In the first planetary stage of a wheel reducer, this gear stands still and the planets roll inside it. Positions count from its face toward the planet carrier.

- Three planets: module 1, 30 teeth, 20°, profile shift −0.3, on a 22.5 mm radius round a 15-tooth sun with shift +0.3. Their teeth lie from 0.6 to 9.6 mm.
- A housing shoulder clamps it at 0, inside a 100 mm bore. The cover's face clamps it at 4 mm and has an 81 mm H7 bore, free to 11 mm, that centres it.
- Six M6 screws pass at radius 45, at 81°, 99°, 201°, 219°, 321° and 339°. A 4 mm pin at the same radius, at 60°, clocks the stack.
- Worst torque on it is 50 N m, from a brake stop. It runs in grease.
- 300 a year.

The sun and planets fix 75 internal teeth with shift −0.3. At 50 N m each planet presses with 50 / 0.0375 / 3 = 444 N, which is light for 9 mm of face. So I use 42CrMo4 as sold at 30 HRC and broach the teeth straight into the turned ring. With no hardening afterwards, the thin ring stays round.

It is 10 mm wide and covers the planets with a little to spare at each end. A 4 mm flange, 99.6 mm across, lies between housing and cover and takes the clamping. The rest is an 80.96 mm spigot that centres the gear in the cover, with 2 mm of steel behind the tooth roots.

The flange has six 6.6 mm holes for the screws and a 4.2 mm hole for the pin. The spigot does the centring, so these holes can be loose.

CAD program (FreeCAD, mm):

```python
"""Fixed ring gear."""

import math
import FreeCAD as App
import Part
from FreeCAD import Vector

CLEARANCE = {3: 3.4, 4: 4.5, 5: 5.5, 6: 6.6, 8: 9.0, 10: 11.0}
PRESSURE_ANGLE = 20
SLIP = 0.04
LEAD, EDGE = 0.5, 0.3  # lead-in chamfer, broken edge
FIRST_M, FIRST_SUN, FIRST_PLANET, FIRST_SHIFT = 1, 15, 30, 0.3
FIRST_RING = FIRST_SUN + 2 * FIRST_PLANET
SECOND_ANGLES = (30, 150, 270)
BACKLASH, RING_ADDENDUM = 0.07, 0.75  # off each gear, whose teeth are not ground; modules
RING_W = 10
RING_FLANGE = 4
RING_FLANGE_D = 99.6
RING_PILOT = 81
TIE_R = 45
TIE_ANGLES = [a + 60 + s for a in SECOND_ANGLES for s in (-9, 9)]
CLOCK_ANGLE = 60
CLOCK_HOLE = 4.2


def polar(radius, angle):
    return Vector(radius * math.cos(math.radians(angle)), radius * math.sin(math.radians(angle)), 0)


def around(radius, angles):
    return [polar(radius, angle) for angle in angles]


def chamfered(outside, inside):
    """Outer and inner lines of a turned piece as (diameter, z). A third number on a corner is its chamfer."""
    loop, lines = outside + inside[::-1], ([], [])
    for k, (d, z, *size) in enumerate(loop):
        corner = Vector(d / 2, z, 0)
        ways = [(Vector(n[0] / 2, n[1], 0) - corner).normalize() for n in (loop[k - 1], loop[(k + 1) % len(loop)])]
        spots = [corner + way * size[0] for way in ways] if size else [corner]
        lines[k >= len(outside)].extend((2 * spot.x, spot.y) for spot in spots)
    return lines[0], lines[1][::-1]


def half_section(outside, inside):
    outer, inner = chamfered(outside, inside)
    points = [Vector(d / 2, 0, z) for d, z in outer + inner[::-1]]
    return Part.Face(Part.makePolygon(points + points[:1]))


def ring_bore(module, teeth, shift=0):
    return module * (teeth - 2 * RING_ADDENDUM + 2 * shift)


def half_tooth(module, teeth, shift, backlash, radius):
    """Half the angle that an involute tooth takes up at a radius."""
    pressure = math.radians(PRESSURE_ANGLE)
    here = math.acos(min(1, module * teeth / 2 * math.cos(pressure) / radius))
    thickness = module * (math.pi / 2 + 2 * shift * math.tan(pressure)) - backlash
    return math.degrees(thickness / (module * teeth) + math.tan(pressure) - pressure - math.tan(here) + here)


def ring_gaps(module, teeth, shift, backlash, inner, outer):
    """The gaps of an internal gear between two diameters, with a gap on +x."""
    radii = [inner / 2 - 0.2 + (outer / 2 - inner / 2 + 0.2) * share for share in (0, 0.5, 1)]
    angles = [half_tooth(module, teeth, shift, -backlash, r) for r in radii]
    near = [polar(r, -a) for r, a in zip(radii, angles)]
    far = [polar(r, a) for r, a in zip(radii, angles)]
    gap = Part.Face(Part.Wire([
        Part.Arc(*near).toShape(),
        Part.Arc(near[2], Vector(outer / 2, 0, 0), far[2]).toShape(),
        Part.Arc(*far[::-1]).toShape(),
        Part.LineSegment(far[0], near[0]).toShape(),
    ]))
    return [gap.rotated(Vector(0, 0, 0), Vector(0, 0, 1), 360 * k / teeth) for k in range(teeth)]


CLOCK_XY = polar(TIE_R, CLOCK_ANGLE)
FIXED_BORE, FIXED_ROOT = ring_bore(FIRST_M, FIRST_RING, -FIRST_SHIFT), FIRST_M * (FIRST_RING + 2.5 - 2 * FIRST_SHIFT)
FIXED_RING = ([(RING_FLANGE_D, 0, LEAD), (RING_FLANGE_D, RING_FLANGE, LEAD), (RING_PILOT - SLIP, RING_FLANGE), (RING_PILOT - SLIP, RING_W, LEAD)], [(FIXED_BORE, 0, EDGE), (FIXED_BORE, RING_W, EDGE)])

ring = half_section(*FIXED_RING).revolve(Vector(0, 0, 0), Vector(0, 0, 1), 360)
holes = [Part.makeCylinder(CLEARANCE[6] / 2, RING_W, spot) for spot in around(TIE_R, TIE_ANGLES)]
holes.append(Part.makeCylinder(CLOCK_HOLE / 2, RING_W, CLOCK_XY))
ring = ring.cut(holes)
gaps = ring_gaps(FIRST_M, FIRST_RING, -FIRST_SHIFT, BACKLASH, FIXED_BORE, FIXED_ROOT)
ring = ring.cut([gap.extrude(Vector(0, 0, RING_W)) for gap in gaps])

result = ring
Part.show(result)
```
